Crank-side body half of a hand-held charcoal blower, 200,000 a year. It includes half the grip. Datum: fan axis; X to outlet, Y up, Z from seam to crank.

- Other half: meets at Z0; a lip along the inside of its wall, 0.85 mm thick, reaches Z1.2. Its 2.5 mm screws enter at (-110,18), (-52,22), (-10.5,41.5), (41,9.8), (-23.5,-33.6), tips at Z5.8.
- Fan: 62 mm disc, top Z3.5, with a hollow round the shaft down to Z-0.6, 8.4 mm across at the top and 7.7 mm at the bottom. Shaft 2 mm, thrust faces Z0.2 and Z7.4; 6.3 mm pinion above.
- Axle: 2.5 mm at (-11.3,9.5), end Z7.3. Its 25.3 mm wheel fills Z7.4–11.8, hub face Z10.
- Crank gear: at (-19.9,-5), 28.6 mm across from Z12.8; 5 mm journal to Z7, loaded with 100 N.
- Cover: 74.4 mm across, meets at Z16.5. Its 2.5 mm screws, at 34°, 154° and 274° on a 60 mm circle, need support at Z21.5.
- Outlet tube: bore 22.8 mm, axis Y27, from X54; 3 mm side hole at X57.5. Takes 30 N sideways at X118, 20 N pull.

Ash must not reach the greased gears.

One piece has to hold every gear centre, close the fan chamber and carry the outlet. I mould it in ABS, pulled along Z, with 2 mm walls and 1° of draft.

A floor at Z 12.2 parts the gears from the air. It sinks to Z 6.8 round the axle and fan shaft, to take the wheel. That leaves 1.3 mm over the fan's disc.

The shaft runs in a 2.1 mm bore, 6.6 mm long, with 0.3 mm of float at each end. The crank journal has a 5.2 mm blind bore, where 100 N gives about 4.3 MPa. Its wall thins to 1.1 mm beside the wheel. The axle stands in a blind socket with a thrust boss 0.2 mm below the wheel's hub.

The tube goes over a half spout, 0.1 mm tight, so that it hoops the halves together. A stud on a sprung arm snaps into the side hole against the pull. Posts to Z 21.5 take the cover's screws, and a 1.2 mm lip centres it.

The part in FreeCAD (millimetres):

```python
"""Gear half."""

import FreeCAD as App
import Part
from FreeCAD import Vector
from math import acos, copysign, cos, degrees, radians, sin, tan

WALL, DRAFT, PIN_DRAFT = 2, 1, 0.6
PLAY, FLOAT = 0.2, 0.3  # loose fits, and the rotor's end float each way
JOURNAL_PLAY, PIN_PLAY, LEAD = 0.2, 0.1, 0.4  # greased bores on a moulded and on a steel journal, and their lead-in
PUSH_FIT = 0.1  # the tube is so much tight on the spout
DRUM_R = 37.5
DRUM_Z = 15
TOP, HOOD_R, HOOD_EDGE, HOOD_DRAFT = 40.5, 29.5, 2.5, 3
NOZZLE_Y, NECK_R, NECK_X, NECK_CORNER = 27, 14.5, 52.5, 13.5
TONGUE_AT, TONGUE_L, TONGUE_W, TONGUE_ANGLE = (31.7, 14.6), 7, 1.8, 150  # cut-off next to the blade tips
LIP, LIP_H, LIP_GAP = 0.85, 1.2, 0.15  # lips at the seam and under the cover
GRIP_Z, GRIP_BACK_R, GRIP_BELLY_R, HOLLOW_X = 12, 10.5, 7, -14
GRIP_FRONT, FINGER_ROOT, FINGER_TIP = (-8, 10.5), (-106, 3), (-110, -7.5)
BUTT_X, BUTT_SLANT = -123, 7
BUMP_AT, BUMP_R = (-61, 10), 8
LOOP_Y, LOOP_OUT, LOOP_LONG, LOOP_BAR, LOOP_Z = 13.5, 13.5, 26, 5.5, 3.5
TOP_LUG, TOP_LUG_R, LUG_Z = [(-18.5, 29.5), (6.5, 32.5), (-14.5, 52.5)], 5, 7.5
RIDGE_AT, RIDGE_ANGLE, RIDGE_W, RIDGE_Z, PANEL_W, PANEL_DEPTH = (-5.7, 44.1), -44, 2, 3.4, 4.6, 0.9  # a ridge in a sunk panel
NECK_LUG, NECK_LUG_R = [(35, 8), (41, 6), (48.5, 14.5), (33, 17)], 3
NECK_POCKET_AT, POCKET_D, POCKET_Z = (37.6, 11.3), 2.2, 4.5  # coring
DRUM_LUG_R, DRUM_LUG_ANGLE, DRUM_LUG_W = 41, 235, 6  # its screw shuts the lower half of the drum
JOINT_Z = 16.5
COVER_Z = 26.5
COVER_R = 37.2
COVER_SCREW_R, COVER_SCREW_ANGLE, WELL_DEPTH = 30, 34, 3.5
SCREW_L = 8
PILOT_D = 2
BOSS_D = 5.4
GRIP_SCREWS, TOP_SCREW, NECK_SCREW = [(-110, 18), (-52, 22)], (-10.5, 41.5), (41, 9.8)  # driven from the inlet side
FIRST_MODULE = 0.8
CRANK_TEETH = 34
COMPOUND_TEETH = 8
GEAR_Z = 12.8
SECOND_MODULE = 0.5
WHEEL_TEETH = 49
FAN_TEETH = 10
WHEEL_Z = 7.4
WHEEL_W = 4.4
WEB = 1.8
JOURNAL_D = 5
PIT_R, PINION_PIT_R = 13.1, 4  # sunk room for the second stage
AXLE_Z = 7.3
AXLE_SOCKET_D = 2.55
THRUST_BOSS_D = 5.8
SHAFT_D = 2
MAIN_Z = 0.5
CRANK_OFFSET = 20.5
CRANK_BEARING = 194
LATCH_GAP = 1
TUBE_D = 23.812
TUBE_WALL = 0.5
SPOUT_X, THROAT_R = 69, 10
CATCH_X = 57.5
CATCH_D = 2.8
CATCH_H = 0.4
CATCH_ARM_L = 9.5
CATCH_ARM_W = 3.6


def polar(r, angle):
    return r * cos(radians(angle)), r * sin(radians(angle))


FIRST_STAGE = FIRST_MODULE * (CRANK_TEETH + COMPOUND_TEETH) / 2  # centre distances
SECOND_STAGE = SECOND_MODULE * (WHEEL_TEETH + FAN_TEETH) / 2
AXLE_BEARING = CRANK_BEARING - degrees(acos((CRANK_OFFSET**2 + SECOND_STAGE**2 - FIRST_STAGE**2) / (2 * CRANK_OFFSET * SECOND_STAGE)))
CRANK_AT, AXLE_AT = polar(CRANK_OFFSET, CRANK_BEARING), polar(SECOND_STAGE, AXLE_BEARING)
COVER_SCREWS = [polar(COVER_SCREW_R, COVER_SCREW_ANGLE + 120 * k) for k in range(3)]
LUG_SCREWS = [TOP_SCREW, NECK_SCREW, polar(DRUM_LUG_R, DRUM_LUG_ANGLE)]
SEAT_Z = COVER_Z - WELL_DEPTH  # under the heads of the cover's screws
POST_Z = SEAT_Z - 1.5
CHAMBER_R, FLOOR_Z, PIT_Z = COVER_R - WALL - LIP_GAP, GEAR_Z - 2 * FLOAT, WHEEL_Z - 2 * FLOAT  # of the gear chamber
COMPOUND_Z = WHEEL_Z + WHEEL_W - WEB
TUBE_BORE_R = TUBE_D / 2 - TUBE_WALL
LEAN = tan(radians(DRAFT))


def rim(shape, z):
    """The edges of a shape's flat end at z."""
    return [e for e in shape.Edges if abs(e.CenterOfMass.z - z) < 1e-4]


def cone(d, z0, z1, draft=DRAFT, edge=0):
    """A boss or hole of diameter d at z0 that narrows by its draft toward z1, where its edge may be rounded."""
    end_r = d / 2 - abs(z1 - z0) * tan(radians(draft))
    points = [(0, z0), (d / 2, z0), (end_r, z1), (0, z1), (0, z0)]
    side = Part.Face(Part.makePolygon([Vector(r, 0, z) for r, z in points]))
    boss = side.revolve(Vector(0, 0, 0), Vector(0, 0, 1), 360)
    if edge:
        boss = boss.makeFillet(edge, rim(boss, z1))
    return boss


def rod(d, z0, z1):
    """A journal or a bore, without draft."""
    return cone(d, z0, z1, 0)


def bore(d, z0, z1, lead=LEAD, draft=0):
    """A bore with a lead-in at its mouth, z0."""
    return cone(d, z0, z1, draft).fuse(cone(d + 2 * lead, z0, z0 + copysign(lead + 0.1, z1 - z0), 45))


def outline(corners, inset=0, z=0):
    """A closed wire at z round the corners (x, y, fillet radius), given counterclockwise, and moved inward by the inset."""
    arcs = []
    for i, (x, y, r) in enumerate(corners):
        corner = Vector(x, y, z)
        last, following = corners[i - 1], corners[(i + 1) % len(corners)]
        back = (Vector(last[0], last[1], z) - corner).normalize()
        ahead = (Vector(following[0], following[1], z) - corner).normalize()
        half_angle = back.getAngle(ahead) / 2
        bisector = (back + ahead).normalize()
        turn = copysign(1, ahead.cross(back).z)  # -1 at an inner corner
        corner = corner + bisector * (turn * inset / sin(half_angle))
        if r:
            r = r - turn * inset
        reach = r / tan(half_angle)
        middle = corner + bisector * (r / sin(half_angle) - r)
        arcs.append((r, corner + back * reach, middle, corner + ahead * reach))
    edges = []
    for i, (r, start, middle, end) in enumerate(arcs):
        if r:
            edges.append(Part.Arc(start, middle, end).toShape())
        edges.append(Part.LineSegment(end, arcs[(i + 1) % len(arcs)][1]).toShape())
    return Part.Wire(edges)


def tapered(corners, z, draft, inset=0):
    """A prism on an outline that narrows by its draft from the seam up to z."""
    foot = outline(corners, inset)
    head = outline(corners, inset + z * tan(radians(draft)), z)
    return Part.makeLoft([foot, head], True, True)


def block(w, h, r, z, draft):
    """A rounded rectangle that narrows by its draft from the seam up to z."""
    x, y = w / 2, h / 2
    return tapered([(-x, -y, r), (x, -y, r), (x, y, r), (-x, y, r)], z, draft)


def slot_wire(length, w, z):
    a, r = length / 2, w / 2
    return Part.Wire([
        Part.LineSegment(Vector(-a, -r, z), Vector(a, -r, z)).toShape(),
        Part.Arc(Vector(a, -r, z), Vector(a + r, 0, z), Vector(a, r, z)).toShape(),
        Part.LineSegment(Vector(a, r, z), Vector(-a, r, z)).toShape(),
        Part.Arc(Vector(-a, r, z), Vector(-a - r, 0, z), Vector(-a, -r, z)).toShape(),
    ])


def oblong(length, w, z0, z1, draft=DRAFT):
    """A slot shape, length between its centres, that narrows by its draft from z0 toward z1."""
    inset = abs(z1 - z0) * tan(radians(draft))
    return Part.makeLoft([slot_wire(length, w, z0), slot_wire(length, w - 2 * inset, z1)], True, True)


def beyond(origin, normal):
    """All the room on one side of a plane."""
    return Part.makeCylinder(500, 500, Vector(*origin), Vector(*normal))


def at(points, tool):
    """A copy of the tool at each point."""
    return [tool.translated(Vector(x, y, 0)) for x, y in points]


def placed(shape, angle, point):
    """The shape turned about Z, then moved to a point."""
    return shape.rotated(Vector(0, 0, 0), Vector(0, 0, 1), angle).translated(Vector(point[0], point[1], 0))


def off_seam(shape):
    return shape.CenterOfMass.z > 0.1


def neck_section(top, corner, draft, inset, x=0):
    bottom, z = NOZZLE_Y - NECK_R + inset, NECK_R - inset
    lean = z * tan(radians(draft))
    r = corner - inset
    section = outline([(bottom, 0, 0), (top - inset, 0, 0), (top - inset - lean, z, r), (bottom + lean, z, r)], 0, x)
    return section.rotated(Vector(0, 0, 0), Vector(1, 1, 1), 120)  # from XY to YZ


def duct(inset, height, end, edge=0):
    """Half of the drum, with the hood that rises from it and runs from square to round; inset from the outside."""
    square = neck_section(TOP, HOOD_EDGE, HOOD_DRAFT, inset)
    mouth = neck_section(NOZZLE_Y + NECK_R, NECK_CORNER, DRAFT, inset, end + 0.5)
    hood = Part.Face(square).revolve(Vector(0, TOP - HOOD_R, 0), Vector(0, 0, 1), 60)
    body = (
        Part.makeLoft([square, mouth], True, True)
        .fuse(hood)
        .fuse(cone(2 * (DRUM_R - inset), 0, height, edge=edge))
        .common(beyond((end, 0, 0), (-1, 0, -LEAN)))
    )
    if not inset:
        front = max(body.Faces, key=lambda f: f.CenterOfMass.x)
        body = body.makeFillet(0.7, [e for e in front.Edges if off_seam(e)])
    return body


def grip(inset):
    """Half of the grip: round back, flat side, finger stop, slanted butt and a bump for the forefinger."""
    rear = BUTT_X - 10
    side = [
        (*GRIP_FRONT, 0),
        (GRIP_FRONT[0], TOP, 0),
        (rear, TOP, 0),
        (rear, FINGER_TIP[1], 0),
        (*FINGER_TIP, GRIP_BELLY_R + 1.5),
        (*FINGER_ROOT, 2),
    ]
    height = GRIP_Z - inset
    body = tapered(side, height, DRAFT, inset)
    back = max(rim(body, height), key=lambda e: e.CenterOfMass.y)
    body = body.makeFillet(GRIP_BACK_R - inset, [back])
    belly = [e for e in rim(body, height) if e.CenterOfMass.y < GRIP_FRONT[1]]
    body = body.makeFillet(GRIP_BELLY_R - inset, belly)
    body = body.common(beyond((BUTT_X + inset, TOP, 0), (*polar(1, BUTT_SLANT), -LEAN)))
    butt = min(body.Faces, key=lambda f: f.CenterOfMass.x)
    body = body.makeFillet(0.4 if inset else 1.4, [e for e in butt.Edges if off_seam(e)])
    bump = Part.makeSphere(BUMP_R - inset, Vector(0, 0, 0), Vector(0, 0, 1), 0, 90, 360)
    return body.fuse(placed(bump, 90, BUMP_AT))


def grip_hollow():
    """The room in the grip; the walls of drum and hood run on through it and shut the fan chamber."""
    hollow = grip(WALL)
    for y, r in ((0, DRUM_R), (TOP - HOOD_R, HOOD_R)):
        hollow = hollow.cut(cone(2 * (r + 0.3), GRIP_Z, -1).translated(Vector(0, y, 0)))
    return hollow.common(beyond((HOLLOW_X, 0, 0), (-1, 0, -LEAN)))


def seam(lap, height):
    """The rooms' outline at the seam, lapping into the wall; it stops short of the spout and of the grip's front."""
    rooms = []
    for body, end in ((duct(WALL - lap, DRUM_Z, NECK_X - WALL), NECK_X - 3 * WALL), (grip(WALL - lap), -DRUM_R - 3)):
        for face in body.Faces:
            if not off_seam(face):
                room = face.extrude(Vector(0, 0, height))
                rooms.append(room.common(beyond((end + lap, 0, 0), (-1, 0, 0))))
    return rooms


def lugs(tab_z):
    """The screw lugs above the drum, under the neck and under the drum, and the hanging loop on the butt."""
    top_side = [(*p, r) for p, r in zip(TOP_LUG, (0, 0, TOP_LUG_R))]
    top_lug = tapered(top_side, LUG_Z, 12)
    top_lug = top_lug.makeFillet(3, rim(top_lug, LUG_Z))
    panel = placed(block(PANEL_W, 2 * PANEL_DEPTH, 0.4, LUG_Z, -5), RIDGE_ANGLE, RIDGE_AT)
    ridge = block(RIDGE_W, RIDGE_W + PANEL_DEPTH, 0.6, RIDGE_Z, 5).translated(Vector(0, -PANEL_DEPTH, 0))
    ridge = placed(ridge, RIDGE_ANGLE, RIDGE_AT)

    neck_side = [(*p, r) for p, r in zip(NECK_LUG, (0, NECK_LUG_R, 0, 0))]
    neck_lug = tapered(neck_side, tab_z, DRAFT)
    drum_lug = placed(
        oblong(2 * (DRUM_LUG_R - DRUM_R), DRUM_LUG_W, 0, tab_z), DRUM_LUG_ANGLE, polar(DRUM_R, DRUM_LUG_ANGLE)
    )

    loop = (
        block(2 * LOOP_OUT, LOOP_LONG, 3, LOOP_Z, 2)
        .cut(block(2 * (LOOP_OUT - LOOP_BAR), LOOP_LONG - 2 * LOOP_BAR, 1.5, LOOP_Z, -2))  # eye for a nail
        .common(beyond((WALL / 2, 0, 0), (-1, 0, 0)))
        .translated(Vector(0, LOOP_Y - TOP, 0))
    )
    loop = placed(loop, BUTT_SLANT, (BUTT_X, TOP))
    return top_lug.cut(panel).fuse(ridge).fuse(neck_lug).fuse(drum_lug).fuse(loop)


def half_turned(points):
    """Half of a body turned about the nozzle's axis, from points (x, radius)."""
    side = Part.makePolygon([Vector(x, NOZZLE_Y + r, 0) for x, r in [*points, points[0]]])
    return Part.Face(side).revolve(Vector(0, NOZZLE_Y, 0), Vector(1, 0, 0), 180)


def spout():
    """Half of the plug that the tube is pushed over, with a ramped stud on a sprung arm; solid until the throat is cut."""
    seat, top, root = TUBE_BORE_R + PUSH_FIT / 2, TUBE_BORE_R + CATCH_H, NECK_X - LEAD
    stud = half_turned([
        (CATCH_X - CATCH_D, 0),
        (CATCH_X + CATCH_D, 0),
        (CATCH_X + CATCH_D, seat - LEAD),
        (CATCH_X, top),
        (CATCH_X - CATCH_D, top),
    ]).common(rod(CATCH_D, 0, NECK_R).translated(Vector(CATCH_X, NOZZLE_Y, 0)))
    # the slot round the arm leaves the ring whole at both ends
    arm_x = CATCH_X - CATCH_ARM_W / 2
    arm = Part.makeBox(CATCH_ARM_L, CATCH_ARM_W, NECK_R, Vector(arm_x, NOZZLE_Y - CATCH_ARM_W / 2, 0))
    slot = Part.makeBox(
        CATCH_ARM_L + LATCH_GAP,
        CATCH_ARM_W + 2 * LATCH_GAP,
        NECK_R,
        Vector(arm_x - LATCH_GAP, NOZZLE_Y - CATCH_ARM_W / 2 - LATCH_GAP, 0),
    ).cut(arm)
    plug = half_turned([
        (root, 0),
        (SPOUT_X, 0),
        (SPOUT_X, seat - LEAD),
        (SPOUT_X - 1.5, seat),
        (NECK_X + LEAD, seat),
        (root, seat + 2 * LEAD),
    ])
    return plug.common(beyond((SPOUT_X, 0, 0), (-1, 0, -LEAN))).fuse(stud).cut(slot)


def half_shell(drum_z, drum_edge, tab_z):
    """What both casing halves share, on the +Z side of the seam."""
    tongue = placed(oblong(TONGUE_L - TONGUE_W, TONGUE_W, DRUM_Z - 1, 0, PIN_DRAFT), TONGUE_ANGLE, TONGUE_AT)
    throat = (  # the throat and its bell mouth
        rod(2 * THROAT_R, NECK_X - WALL, SPOUT_X)
        .fuse(cone(2 * (THROAT_R + 1.2), NECK_X - WALL - 0.5, NECK_X + 1, 25))
        .rotated(Vector(0, 0, 0), Vector(0, 1, 0), 90)
        .translated(Vector(0, NOZZLE_Y, 0))
    )
    return (
        duct(0, drum_z, NECK_X, drum_edge)
        .fuse(grip(0))
        .fuse(lugs(tab_z))
        .fuse(spout())
        .cut(duct(WALL, DRUM_Z - WALL, NECK_X - WALL, 0.8))
        .cut(grip_hollow())
        .fuse(tongue)
        .cut(throat)
    )


def pit(wall):
    """The room for the compound gear's wheel and the fan pinion, grown by a wall."""
    wheel, pinion = (cone(2 * (r + wall), FLOOR_Z - wall, PIT_Z - wall, edge=0.3 + wall / 2) for r in (PIT_R, PINION_PIT_R))
    return wheel.translated(Vector(*AXLE_AT, 0)).fuse(pinion)


half = (
    half_shell(JOINT_Z, 0, LUG_Z)
    .cut(seam(LIP + LIP_GAP, LIP_H + PLAY))
    .fuse(cone(2 * (COVER_R - WALL + LIP), JOINT_Z, JOINT_Z + LIP_H, 4))
    .fuse(cone(2 * (CHAMBER_R + WALL - PLAY), DRUM_Z, FLOOR_Z - WALL))  # gear chamber
    .cut(cone(2 * CHAMBER_R, JOINT_Z + LIP_H, FLOOR_Z, edge=0.4))
)
half = (
    half.fuse(at(GRIP_SCREWS, cone(BOSS_D, GRIP_Z - 1, 0)))
    .cut(at(GRIP_SCREWS, cone(PILOT_D, 0, GRIP_Z - WALL, PIN_DRAFT)))
    .cut(at(LUG_SCREWS, cone(PILOT_D, 0, LUG_Z - 1, PIN_DRAFT)))
    .cut(at([NECK_POCKET_AT], cone(POCKET_D, 0, POCKET_Z)))
    .fuse(at(COVER_SCREWS, cone(BOSS_D, FLOOR_Z, POST_Z)))
    .cut(at(COVER_SCREWS, cone(PILOT_D, POST_Z, SEAT_Z - SCREW_L - 0.7, PIN_DRAFT)))
    .fuse(pit(WALL))
)
# the crank gear's inner bearing
half = (
    half.fuse(at([CRANK_AT], cone(JOURNAL_D + 2 * WALL, FLOOR_Z - 1, PIT_Z - 0.8 * WALL, edge=0.5)))
    .cut(at([CRANK_AT], bore(JOURNAL_D + JOURNAL_PLAY, FLOOR_Z, PIT_Z, PLAY, PIN_DRAFT)))
    .cut(at([CRANK_AT], cone(JOURNAL_D / 2, PIT_Z, PIT_Z - FLOAT)))  # holds grease, and clears the gear's gate mark
    .cut(pit(0))
)
# thrust boss and blind socket
half = (
    half.fuse(at([AXLE_AT], cone(THRUST_BOSS_D, PIT_Z, COMPOUND_Z - PLAY)))
    .cut(at([AXLE_AT], rod(AXLE_SOCKET_D, AXLE_Z, COMPOUND_Z)))
)
# the fan shaft's main bearing
half = (
    half.fuse(cone(SHAFT_D + 1.8, PIT_Z, WHEEL_Z - FLOAT))
    .fuse(cone(BOSS_D, PIT_Z - WALL, MAIN_Z))
    .cut(bore(SHAFT_D + PIN_PLAY, MAIN_Z, WHEEL_Z))
)

result = half.removeSplitter()
Part.show(result)
```
